- Takes the shoulder motor's torque to the three crank gears of a robot's reducer.
- Datum: the motor's mounting face, z = 0, with the shaft toward −z.
- Motor shaft: 35 mm, ending at z = −65, with a 10 × 8 × 50 key and an M8 thread in its end.
- Crank gears: module 1.5, 60 teeth, at 58.5 mm radius and 120° apart, from z = −142 to −156. The ratio needs 18 teeth here.
- A lip seal for a 50 mm shaft runs at z = −12 to −20.
- The reducer's bore, 56 mm, begins at z = −38.
- Peak torque 69 N m, up to 2800 rpm, in grease.
- Needed: 300 a year.

The teeth begin 76 mm beyond the end of the motor's shaft, so the gear needs a sleeve, a long neck and a toothed end. I make them in one piece, which leaves no joint to run out. It is 16MnCr5: turned, keyway slotted, hobbed, case-hardened and ground.

The sleeve is 50 mm outside, so the seal runs directly on it. It clears the reducer's bore by 3 mm and keeps 3.6 mm of wall at the keyway's corners. The neck is 23 mm, just under the 23.25 mm tooth root, so the hob runs out freely. With its 9 mm bore it sees 69,000 / 2333 = 30 MPa in torsion.

The teeth are 16 mm wide and overlap the crank gears by 1 mm at each end. At peak each of the three meshes carries 69 / 0.0135 / 3 = 1.7 kN. One long M8 screw through the bore draws the gear onto the shaft. A bonded seal goes under its head, or grease would pass through the bore and the keyway, behind the lip seal.

CAD program (CadQuery, mm):

```python
"""J2 input gear."""

import math
import cadquery as cq

J2_MOTOR_SEAT = 16
J2_CASE_SEAT = 85

# the motor's shaft
shaft = 35
shaft_length = 65
key = (10, 8, 50)

# the reducer's sun
module = 1.5
sun = 18
gear_face = (73, 87)

J2_SEAL = (50, 72, 8)
SCREW = {8: (13, 6, 1.25, 9, 15)}
KEYWAY = {35: 3.3}  # DIN 6885: depth in the hub
BACKLASH = 0.05  # of the module, off each gear's tooth


def polar(r, angle):
    return r * math.cos(math.radians(angle)), r * math.sin(math.radians(angle))


def gear(plane, module, teeth):
    """An involute spur gear of 20 degrees, with a tooth on +x."""
    pitch = module * teeth / 2
    base, tip, root = pitch * math.cos(math.radians(20)), pitch + module, pitch - 1.25 * module
    involute = lambda r: math.tan(a := math.acos(min(base / r, 1))) - a
    half = lambda r: math.degrees((math.pi / 2 - BACKLASH) * module / (2 * pitch) + involute(pitch) - involute(r))
    foot = max(base, root + 0.25 * module)
    middle, toe = (foot + tip) / 2, half(foot) + math.degrees(0.17 * module / root)
    wire = plane.moveTo(*polar(root, toe - 360 / teeth))
    for k in range(teeth):
        at = lambda r, a: polar(r, 360 * k / teeth + a)
        wire = (
            wire.lineTo(*at(root, -toe))
            .lineTo(*at(foot, -half(foot)))
            .threePointArc(at(middle, -half(middle)), at(tip, -half(tip)))
            .threePointArc(at(tip, 0), at(tip, half(tip)))
            .threePointArc(at(middle, half(middle)), at(foot, half(foot)))
            .lineTo(*at(root, toe))
        )
    return wire.close()


def tip(module, teeth):
    return module * (teeth + 2)


# In the motor's coordinates.
z0, z1 = (J2_MOTOR_SEAT - J2_CASE_SEAT - z for z in (gear_face[1] + 1, gear_face[0] - 1))
lead = 0.5
top = -6
seat = -shaft_length
neck = seat - 9
tip_r = tip(module, sun) / 2
shank_r = 23 / 2
sleeve_r = J2_SEAL[0] / 2
screw_r = SCREW[8][3] / 2
bore_r = shaft / 2
reach = bore_r + KEYWAY[shaft]
relief_r = reach + 0.5

blank = (
    cq.Workplane("XZ")
    .polyline([
        # outside
        (tip_r - lead, z0), (tip_r, z0 + lead), (tip_r, z1 - lead), (tip_r - lead, z1),
        (shank_r, z1), (shank_r, neck),
        (sleeve_r - lead, neck), (sleeve_r, neck + lead), (sleeve_r, top - lead), (sleeve_r - lead, top),
        # inside
        (bore_r + lead, top), (bore_r, top - lead), (bore_r, seat + 3),
        (relief_r, seat + 3), (relief_r, seat), (screw_r, seat), (screw_r, z0),
    ])
    .close()
    .revolve(360, (0, 0), (0, 1))
)

tooth_gaps = gear(
    cq.Workplane("XY", origin=(0, 0, z0)).circle(module * (sun + 4) / 2), module, sun
).extrude(z1 - z0)

keyway = cq.Workplane("XY", origin=(0, 0, 2 - shaft_length)).box(
    reach, key[0], shaft_length - 2, centered=(False, True, False)
)

result = blank.cut(tooth_gaps).cut(keyway)
```
